A drone's lamp board is screwed up against an aluminium heat sink. Neither face is perfectly flat, and the board's back is bare metal. Something between them must carry the heat and insulate. Datum: the middle of the sink's flat face.

- Heat sink face: 42 × 48 mm.
- Lamp board: 42 × 49 mm.
- Four 2.2 mm screws pass through both at (±15.5, ±21).
- Heat: up to 15 W, with the sink near 75 °C.
- The lamp comes apart for repair, so no paste.
- 5,000 a year.

Heat-conducting silicone sheet follows both faces, insulates and stands the temperature. It is die-cut, since the part is only an outline and four holes.

Thin is best for heat, but the sheet must still take up unevenness, so I choose 0.5 mm. Even a modest grade of 1 W/m·K gives 0.0005 / (1 × 0.00202) = 0.25 K/W over the sink's face. That is 4 K at 15 W if the heat spreads evenly, and more right under the LEDs.

The pad is 42 × 51 mm, a little wider than the sink. Cut flush, it would have only 1.5 mm of soft sheet outside the screw holes and would tear in handling; now it has 3 mm. The holes are 3 mm, so the screws don't drag the sheet as they turn, and the corners have a 3 mm radius.

CAD program (FreeCAD, mm):

```python
"""Thermal pad; z runs up from the lamp board, so the sink's face, the datum, lies at z = 0.5."""

import FreeCAD as App
import Part
from FreeCAD import Vector

CORNERS = [(1, 1), (-1, 1), (-1, -1), (1, -1)]
SINK_L = 42
SINK_W = 48
SINK_SCREWS = [(15.5 * a, 21 * b) for a, b in CORNERS]
THERMAL, THERMAL_T, THERMAL_HOLE, PAD_R = (SINK_L, SINK_W + 3), 0.5, 3, 3

pad = Part.makeBox(*THERMAL, THERMAL_T, Vector(-THERMAL[0] / 2, -THERMAL[1] / 2, 0))
pad = pad.makeFillet(PAD_R, [e for e in pad.Edges if e.BoundBox.ZLength > THERMAL_T / 2])
holes = [Part.makeCylinder(THERMAL_HOLE / 2, THERMAL_T, Vector(x, y, 0)) for x, y in SINK_SCREWS]
pad = pad.cut(holes)

result = pad
Part.show(result)
```
